- Holds the front end of a thin steel tube in the middle of a robot joint. The tube carries wires and turns the ring of an angle encoder at its far end, so it must neither slip nor run out.
- Datum: front face of the joint's output flange, z = 0, z pointing into the joint. Nothing may stand in front of it.
- The output flange has a recess 41.5 mm across down to z = 5.9, then a 26 mm bore. A shaft seal fills that bore from z = 7.5.
- Four M2.5 threads in the recess floor, on a 34 mm circle.
- Tube: 15 mm outside, starting at z = 1. Its far end runs in a ball bearing at z = 121.5 to 125.5, inside the hollow motor shaft. That shaft has a 16 mm bore and turns round the tube from z = 8 on.
- Load: bearing drag and the twist of four wires.
- 9,000 a year.

Run-out matters more than strength, so the part is turned from 6061 bar, with tube bore and locating spigot on one axis.

The spigot is 25.96 mm in diameter and fits the 26 mm bore with 0.04 mm of play. It ends at z = 7.5, against the seal.

A 3 mm disc lies on the recess floor, with four 2.9 mm holes for the screws. Its front is at z = 2.9, which leaves the 2.5 mm heads 0.4 mm below the datum.

The tube is bonded in. Disc and spigot alone would grip 4.6 mm of it, so a 20 mm boss runs forward to z = 1 and makes the bond 6.5 mm long. The 15.06 mm bore leaves room for the adhesive. It also lets the tube lean: 0.06 mm over 6.5 mm is 1.1 mm at the bearing, and the motor shaft is only 0.5 mm away. So the adhesive must cure in the joint, with the tube in its bearing. The boss stays well inside the screw heads.

CAD program (CadQuery, mm):

```python
"""Large tube flange. The brief's datum, the output flange's front face, lies at z = -76.5 here; z points into the joint in both."""

import cadquery as cq

SHOULDER_OFFSET = 140.5
SLIP = 0.04  # off a pilot in a turned bore
BOND = 0.06  # play of a bonded seat
CLEARANCE = {2: 2.4, 2.5: 2.9, 3: 3.4, 4: 4.5}
HEAD_SUNK = 0.4  # screw heads end so far under a mating face
TUBE_SCREWS = 4

branch = 70
# coupling
plate, flange = 6, 11.5
# rotor, bearings 6805 and seals
nose_seal_d, seal_width = 26, 4
# cable tube and encoders
tube_d, disc_d, disc, disc_circle, disc_screw = 15, 41, 3, 34, 2.5

plate_z = branch - SHOULDER_OFFSET  # back of the keyhole plate
face_z = plate_z - plate
spline_z = face_z + flange
tube_z = face_z + 1
disc_z = face_z + HEAD_SUNK + disc_screw + disc  # Floor of the recess for the tube flange.
front, spigot = disc_z - disc, spline_z - seal_width
edge = 0.3

collar = (
    cq.Workplane("XY", origin=(0, 0, tube_z))
    .circle((tube_d + 5) / 2)
    .extrude(front - tube_z)
    .faces("<Z")
    .edges()
    .chamfer(edge)
)
pilot = (
    cq.Workplane("XY", origin=(0, 0, disc_z))
    .circle((nose_seal_d - SLIP) / 2)
    .extrude(spigot - disc_z)
)
bore = (
    cq.Workplane("XY", origin=(0, 0, tube_z))
    .circle((tube_d + BOND) / 2)
    .extrude(spigot - tube_z)
)
screw_holes = (
    cq.Workplane("XY", origin=(0, 0, disc_z))
    .polarArray(disc_circle / 2, 0, 360, TUBE_SCREWS)
    .circle(CLEARANCE[disc_screw] / 2)
    .extrude(-disc)
)

result = (
    cq.Workplane("XY", origin=(0, 0, front))
    .circle(disc_d / 2)
    .extrude(disc)
    .faces("<Z")
    .edges()
    .chamfer(edge)
    .union(collar)
    .union(pilot)
    .cut(bore)
    .faces(">Z")
    .edges()
    .chamfer(edge)
    .cut(screw_holes)
)
```
